On each folding rotor branch of a drone, a locking sleeve is unscrewed by hand and slides back along a 33.4 mm socket, and something must stop it before it runs off. From the fold's face as datum, the socket ends at 63 mm, the locked sleeve's rear face (33.6 mm bore, 44 mm outside) stands at 19 mm and needs 36 mm of travel, and a 3.1 mm hole passes crosswise through the socket and the 30 x 27 mm branch tube inside it at 59 mm, where the same part must fix the tube's angle. It takes only knocks from the hand-moved sleeve, outdoors and wet, and we need 1,600 a year.

The sleeve may travel from 19 to 55 mm and the socket ends at 63 mm, which leaves exactly 8 mm for a stop centred on the cross hole. A plain ring fills it, sawn from 6061-T6 tube, tumbled and anodised.

Its bore is 33.7 mm, so it slips over the socket with 0.15 mm all round. The outside is 38.1 mm, which gives the sleeve's rear face a shoulder over 2 mm wide to land on.

Two M3 threads face each other across the ring. The 2.2 mm wall holds a little over four turns, enough for screws that work in shear. They pass through the socket into the branch tube, so the same two screws hold the ring and set the tube's angle while its adhesive cures.

The model, in OpenSCAD:

```openscad
// Stop ring. Its axis is z and its middle lies at the origin, which is 59 mm from the fold's face.

$fn = 96;

stop_d = 38.1;   // this ring ends the sleeve's travel, and its two screws clock the tube
stop_wall = 2.2;
stop_w = 8;
screw_d = 3;
eps = 0.01;

module tube(d, bore, length) {
    difference() {
        cylinder(d = d, h = length, center = true);
        cylinder(d = bore, h = length + 2 * eps, center = true);
    }
}

difference() {
    tube(stop_d, stop_d - 2 * stop_wall, stop_w);
    rotate([90, 0, 0])
        cylinder(d = screw_d, h = 2 * stop_d, center = true);
}
```
